Twelve coils of 0.53 mm wire are needle-wound on a laminated 200 V motor core, and its rear end needs insulating and a support for the board that joins the coils. Heights count from the core's end, angles from the horizontal. Teeth are 4.6 mm wide, every 30 degrees from 330, between radii of 16.5 and 24.2 mm; the needle needs 1.5 mm between neighbouring coils. Paper liners 0.2 mm thick cover the slots' walls and stand 2 mm out of the core. The core offers a 1.5 mm hole at 90 degrees and 1.8 x 1.4 mm slots at 240 and 300, all at radius 25.4 and 3 mm deep or more, the slots pointing at the hole. Coil ends rise 22 mm out along each tooth, 3.4 mm to each side of its centre. The board, 1.6 mm thick, lies at 4.5 mm and has 1.9 mm forks at radius 25.3, at 30, 180 and 270 degrees. A 30 mm rotor turns inside and a 53 mm housing bore surrounds it. Class F heat, soldering nearby, 30,000 a year.

Twelve separate tooth caps would mean twelve parts to place, so I mould one ring that covers all teeth. PPS with 40 per cent glass keeps its shape at winding heat and beside solder.

A 2 mm floor lies on each tooth for creepage, its long edges rounded 0.5 mm for the wire. Cheeks 1 mm thick rise to 4.5 mm at both ends of a tooth and hold the coil; they are only as wide as the needle's path allows. The board rests on them.

Moulded rings shrink, and three tight pegs would fight the core. So one 1.54 mm peg is pressed into the round hole, and two 1.2 mm pegs stand loosely in the slots and only clock the ring. On the rear face, three 1.8 mm posts take the board's forks; their uneven spacing lets it fit in one way only. Notches 1.2 mm deep in the outer cheeks anchor each coil end. The rim is 52.6 mm with one flat, where the gate's vestige stays clear of the housing.

The part in CadQuery (millimetres):

```python
"""Terminal insulator. It insulates the core's rear end, and has three posts for the board that joins the coils, and notches in which the winder anchors each end of a coil."""

import math
import cadquery as cq

SLOTS = 12
FIRST_TOOTH = 330
TOOTH_W = 4.6
SHOE_R = 16.5
YOKE_R = 24.2
END_T = 2
END_H = 4.5
CHEEK_T = 1
CROWN_D, CROWN_FLAT = 52.6, 25.7  # the gate's vestige stands on this flat, clear of the housing
PEG_R = 25.4
PEG_L = 3
PEG_ANGLE = 90
PEG_D = 1.54
GUIDE_PEG_ANGLES = (240, 300)
GUIDE_PEG_D = 1.2
NEEDLE_GAP = 1.5
TAIL_Y = 3.4
ANCHOR_W = 1
ANCHOR_DEPTH = 1.2
BOARD_T = 1.6
RING_PEG_R, RING_PEG_D, RING_PEG_ANGLES = 25.3, 1.8, (30, 180, 270)  # the board's posts, unevenly spaced, so that the board fits in one way only
CAP_DRAFT = 0.7


def polar(r, angle):
    return r * math.cos(math.radians(angle)), r * math.sin(math.radians(angle))


HALF_SLOT = math.radians(180 / SLOTS)
TOOTH_ANGLES = [FIRST_TOOTH + k * 360 / SLOTS for k in range(SLOTS)]
SLOT_ANGLES = [a + 180 / SLOTS for a in TOOTH_ANGLES]


def coil_width(r):
    return 2 * r * math.tan(HALF_SLOT) - NEEDLE_GAP / math.cos(HALF_SLOT)


def peg(d, length):
    """A peg with a chamfered end, from z = 0 along the sign of its length."""
    shoulder = length - math.copysign(0.5, length)
    return (
        cq.Workplane("XZ")
        .polyline([(0, 0), (d / 2, 0), (d / 2, shoulder), ((d - 0.5) / 2, length), (0, length)])
        .close()
        .revolve(360, (0, 0, 0), (0, 1, 0))
    )


def make_tooth_insulator():
    """One ring for an end of the core: it covers all twelve teeth, with cheeks on shoe and yoke, and its pegs plug into the laminations."""
    plug, guide = peg(PEG_D, -PEG_L), peg(GUIDE_PEG_D, -PEG_L)
    tooth = (
        cq.Workplane(origin=((SHOE_R + YOKE_R) / 2, 0, 0))
        .rect(YOKE_R - SHOE_R + CHEEK_T, TOOTH_W)
        .extrude(END_T)
        .edges("|X and >Z")
        .fillet(0.5)
    )
    for r, foot in ((SHOE_R - CHEEK_T, 0), (YOKE_R, END_T)):
        tooth = tooth.union(
            cq.Workplane(origin=(r + CHEEK_T / 2, 0, foot))
            .rect(CHEEK_T, coil_width(r))
            .extrude(END_H - foot, taper=CAP_DRAFT)
        )
    part = (
        cq.Workplane()
        .circle(CROWN_D / 2)
        .polyline([polar(YOKE_R / math.cos(HALF_SLOT), a) for a in SLOT_ANGLES])
        .close()
        .extrude(END_T)
        .cut(
            cq.Workplane(origin=(CROWN_FLAT, 0, 0))
            .box(CROWN_D, CROWN_D, END_T, centered=(False, True, False))
        )
    )
    for a in TOOTH_ANGLES:
        part = part.union(tooth.rotate((0, 0, 0), (0, 0, 1), a))
    part = part.union(plug.translate((*polar(PEG_R, PEG_ANGLE), 0)))
    for a in GUIDE_PEG_ANGLES:
        part = part.union(guide.translate((*polar(PEG_R, a), 0)))
    return part


part, post = make_tooth_insulator(), peg(RING_PEG_D, END_H - END_T + BOARD_T + 0.3)
notches = (
    cq.Sketch()
    .push([(y, END_H - ANCHOR_DEPTH / 2) for y in (-TAIL_Y, TAIL_Y)])
    .trapezoid(ANCHOR_W + 0.6, ANCHOR_DEPTH, 76, angle=180)
)
anchors = (
    cq.Workplane("YZ", origin=(YOKE_R - CHEEK_T, 0, 0))
    .placeSketch(notches)
    .extrude(2.2 * CHEEK_T)
)
for a in TOOTH_ANGLES:
    part = part.cut(anchors.rotate((0, 0, 0), (0, 0, 1), a))
for a in RING_PEG_ANGLES:
    part = part.union(post.translate((*polar(RING_PEG_R, a), END_T)))

result = part
```
